- Folding arm between a drone's body and one motor. Datum: hinge axis, lower jaw face z 0; x toward the rotor.
- Upper jaw at z 14.2; 3 mm hinge pin. The body's stop lies parallel to the open arm, 6.27 mm ahead of its centre line. The arm folds 123° rearward.
- In the hinge: a fixed cam 9.2 across, up to z 3; a sliding cam, 7 across with 4 mm wide lugs to 9 across, which must not turn in the arm; a spring 6.6 across, from z 5.5 to 12.4, pushing up with 38 N.
- Rotor axis at x 134.2. Motor flange 22 across, underside at z 1.9, three M2 on a 13 mm circle, and midway between them three 3.4 mm holes for leads and air on a 16.6 mm circle. The shaft's end, with a clip 6 mm across, reaches down to z -0.1. The bell turns above z 7.
- A leg closes the motor end at z -9.5, screws at x 135.2, y ±10.
- A lamp board, 9 wide, 6 high and 0.8 thick, is glued upright at x 142.4, its middle at z -2.8. It shines through a lens in the outer wall, 5.6 wide and 7.9 high from z -9.5 up.
- Five wires, up to 1.1 mm, pass to the body at every fold angle: three from the motor, one from the lamp and one from an antenna in the leg. A cover closes their way from below, screws at x 36 and 108.
- 4.5 N thrust, 0.07 N m reaction. 30,000 a year.

At full thrust the hinge sees 4.5 x 134.2 = 0.60 N m, so stiffness matters more than strength. Glass-filled nylon, injection moulded, gives that and forms hinge, beam and motor seat together.

The beam is an inverted channel, 12.5 mm wide with 1.4 mm walls. It opens downward for the core and the wires, and slopes down to the leg's level. Its side rests on the body's stop.

The knuckle is 13.85 mm high and leaves 0.2 mm to the lower jaw and 0.15 mm to the upper. From below it has a stepped bore: a seat round the fixed cam, a keyway 4.3 mm wide for the lugs, and a 6.51 mm end that grips the spring's last coil, so nothing drops out during assembly. A curved groove beside the bore lets the wires out at every angle.

The motor sits in a round pod on a 1.5 mm floor. Two 3.4 mm holes pass through it, one for leads and one for air; the flange's third stays shut, since the rib that carries the lamp stands under it.

The model, in CadQuery:

```python
"""Front arm right. The lower jaw's face, z 0 in the brief, lies at z = 52 here; x and y start from the hinge axis."""

import math
import cadquery as cq

DRAFT = 0.6
SMALL_PILOT = 1.3
SMALL_BOSS = 3.6
FRONT = dict(length=134.2, knuckle=8, root=52.2, top=55.5, rim=42.5, pod=58.5, way=6.5)
ARM_W, ARM_WALL, ARM_R = 12.5, 1.4, 4.5
ROOT_H, ROOT_L, FORK_PLAY = 13.8, 21, 0.2
WIRE_RING, WIRE_EXIT = (5.55, 6.95), 85  # in the front knuckle: inner and outer radius, and the angle from which it lies open
ROOT_WEB = 1.4  # from the knuckle to the first boss
COVER_SCREWS = (36, 108)
POD_R, POD_BORE, POD_BLEND = 13.8, 12.2, 1.5
LEG_SCREWS = [(1, 10), (1, -10)]
LAMP_X = 8.2
LAMP_RIB = 2.2
LENS_W, LENS_H = 6, 8
PIN_D = 3
CAM_D = 9.2
CAM_H = 3
SLIDE_D, SLIDE_LUG = 7, 4
KNUCKLE_BORE_H, KEYWAY_H, SPRING_GRIP = 12.4, 7, 1
HINGE_SPRING = dict(outer=6.6)
SEAT_Z = -4.6
MOTOR_PCD, LEAD_PCD, LEAD_HOLE = 13, 16.6, 3.4
LEAD_IN = 0.3


def slope(degrees):
    return math.tan(math.radians(degrees))


def rect(u0, u1, v0, v1):
    return [(u0, v0), (u1, v0), (u1, v1), (u0, v1)]


def pad(points, a, b, draft=DRAFT):
    """An outline extruded along z from a to b, narrowing by its draft."""
    return cq.Workplane("XY", origin=(0, 0, a)).polyline(points).close().extrude(b - a, taper=draft)


def boss(d, a, b, draft=DRAFT, at=(0, 0)):
    """A round boss from its root a to its tip b, where it is d across."""
    length = abs(b - a)
    direction = cq.Vector(0, 0, math.copysign(1, b - a))
    cone = cq.Solid.makeCone(d / 2 + length * slope(draft), d / 2, length, cq.Vector(*at, a), direction)
    return cq.Workplane(obj=cone)


def rod(d, a, b, at=(0, 0), spots=((0, 0),)):
    """Plain cylinders from a to b."""
    return cq.Workplane("XY", origin=(*at, a)).pushPoints(list(spots)).circle(d / 2).extrude(b - a)


length, knuckle, root, rim = FRONT["length"], FRONT["knuckle"], FRONT["root"], FRONT["rim"]
pod_top = FRONT["pod"]
pod = (length, 0)
root_top = root + ROOT_H
floor = pod_top + SEAT_Z - 1.5
ledge = root - FORK_PLAY

# The lower edge of an arm, from its knuckle to its pod: (x, z).
ARM_RIM = [(-30, root), (ROOT_L, root), (length - POD_R - 1, rim), (length + 40, rim)]


def rim_z(x):
    (x0, z0), (x1, z1) = ARM_RIM[1:3]
    return z0 + (z1 - z0) * min(max((x - x0) / (x1 - x0), 0), 1)


def arm_section(x, top, inset):
    low = rim_z(x)
    side = ARM_W / 2 - inset / math.cos(math.radians(1))
    z0, z1 = low - 5 + inset, top - inset
    foot, shoulder = side + (low - z0) * slope(1), side - (z1 - low) * slope(1)
    leg = (ARM_R - inset) * slope(89 / 2)
    y_arc = shoulder + leg * math.sin(math.radians(1))
    z_arc = z1 - leg * math.cos(math.radians(1))
    return (
        cq.Workplane("YZ", origin=(x, 0, 0))
        .moveTo(-foot, z0)
        .lineTo(foot, z0)
        .lineTo(y_arc, z_arc)
        .tangentArcPoint((shoulder - leg, z1), relative=False)
        .lineTo(leg - shoulder, z1)
        .tangentArcPoint((-y_arc, z_arc), relative=False)
        .close()
        .val()
    )


def arm_beam(start, end, inset=0.0):
    """The arm between knuckle and pod, with a round back and drafted sides."""
    rows = [(start, root_top), (ROOT_L, root_top), (length - POD_R - 2, FRONT["top"]), (end, FRONT["top"] - 0.3)]
    return cq.Workplane(obj=cq.Solid.makeLoft([arm_section(x, top, inset) for x, top in rows], True))


def pod_spots(radius, start):
    return [(radius * math.cos(math.radians(start + 120 * k)), radius * math.sin(math.radians(start + 120 * k))) for k in range(3)]


MOTOR_SCREWS, LEAD_HOLES = pod_spots(MOTOR_PCD / 2, 60), pod_spots(LEAD_PCD / 2, 0)


def arm_core():
    """The hollow of the arm and the pod, less the webs and bosses that stand in it."""
    core = (
        arm_beam(3, length - 6, ARM_WALL)
        # The knuckle as the channel meets it, drafted for the core.
        .cut(boss(2 * knuckle - 0.35, root_top + 1, root - 6))
        .cut(pad(rect(3, COVER_SCREWS[0], -ROOT_WEB / 2 - 0.1, ROOT_WEB / 2 + 0.1), root_top, root, draft=0.5))
        .cut(pad([(2.5, 5.6), (knuckle - 2.4, 2.6), (knuckle + 5.5, 5.6)], root_top, root - 1))  # backs the open stop
        .cut(rod(2 * POD_R - 0.4, floor, 80, pod))
        .union(boss(2 * POD_BORE, rim - 1, floor, at=pod))
        .cut(pad(rect(length + LAMP_X - 1.3, length + LAMP_X + 0.03, -LAMP_RIB, LAMP_RIB), floor + 1, floor - 6, draft=0.5))  # carries the lamp
    )
    for x, y in LEG_SCREWS:
        core = core.cut(boss(SMALL_BOSS, floor + 1, rim, draft=1, at=(length + x, y)))
        core = core.cut(pad(rect(length + x - 1.9, length + x + 1.9, *sorted((y, y * 1.3))), floor + 1, rim))
    core = core.union(rod(SMALL_PILOT, rim, rim + 4.8, pod, LEG_SCREWS))
    for x in COVER_SCREWS:
        core = core.cut(boss(SMALL_BOSS, 70, rim_z(x), at=(x, 0)))
        core = core.union(rod(SMALL_PILOT, rim_z(x) - 1, rim_z(x) + 5, (x, 0)))
    return core


def wire_way():
    """From the channel toward the hull, open at every angle of the fold: a groove round the front knuckle."""
    (inner, outer), low, high = WIRE_RING, root - 1, root + FRONT["way"]
    return (
        boss(2 * outer, low, high)
        .intersect(pad(rect(-10, 10, -10, -1.5), low, high))
        .union(pad(rect(4, 9.5, -4.8, -1.5), low, high))
        .union(pad([(0, 0), (-12, 3.5), (-12, -12), (12 * slope(90 - WIRE_EXIT), -12)], low, high))
        .cut(boss(2 * inner - 0.1, high + 1, low - 1))
    )


def lens_notch():
    return pad(rect(length + 10, length + 16, -LENS_W / 2, LENS_W / 2), rim - 1, rim + LENS_H, draft=1)


def make_front_arm_right():
    """An inverted channel from the knuckle, which holds the detent, to the pod, which holds the motor."""
    under_rim = (
        cq.Workplane("XZ")
        .polyline([*ARM_RIM, (length + 40, -40), (-30, -40)])
        .close()
        .extrude(50, both=True)
    )
    # the seam between beam and pod
    seam = cq.selectors.BoxSelector((119, -10, 30), (124, 10, 60), boundingbox=True)
    part = (
        arm_beam(2, length - 9)
        .union(boss(2 * POD_R - 0.7, rim - 9, pod_top + 3, draft=1, at=pod))
        .edges(seam)
        .fillet(POD_BLEND)
        .cut(rod(2 * POD_R + 5, pod_top, pod_top + 4, pod))
        .union(boss(2 * knuckle - 0.3, root, root_top + 0.05))
        .cut(under_rim)
        .cut(arm_core())
        .cut(wire_way())
        .cut(lens_notch())
    )

    part = (
        part.cut(boss(2 * POD_BORE, pod_top, pod_top + SEAT_Z, at=pod))
        .cut(rod(7, pod_top, floor - 1, pod))
        .cut(rod(2.3, pod_top, floor - 1, pod, MOTOR_SCREWS))
        .cut(rod(LEAD_HOLE, pod_top, floor - 1, pod, LEAD_HOLES[1:]))  # one for the leads, one for air
    )

    keyway = boss(CAM_D + 0.03, root, ledge + KEYWAY_H, draft=0.5).intersect(
        pad(rect(-6, 6, -SLIDE_LUG / 2 - 0.15, SLIDE_LUG / 2 + 0.15), root, ledge + KEYWAY_H, draft=0.5)
    )
    seat, grip = ledge + KNUCKLE_BORE_H, HINGE_SPRING["outer"] - 0.09
    return (
        part.cut(boss(CAM_D + 0.15, root, ledge + CAM_H + 0.1, draft=0.5))
        .cut(boss(CAM_D + 0.15, root, root + LEAD_IN + 0.1, draft=30))
        .cut(keyway)
        .cut(boss(SLIDE_D + 0.15, root, seat - SPRING_GRIP - 0.5, draft=0.5))
        .cut(boss(grip, seat - SPRING_GRIP - 0.5, seat - SPRING_GRIP, draft=25))
        .cut(rod(grip, root, seat))  # grips the spring's last coil
        .cut(rod(PIN_D + 0.1, root, root_top + 1))
        .cut(boss(PIN_D + 0.1, seat, seat + LEAD_IN, draft=45))
    )


result = make_front_arm_right()
```
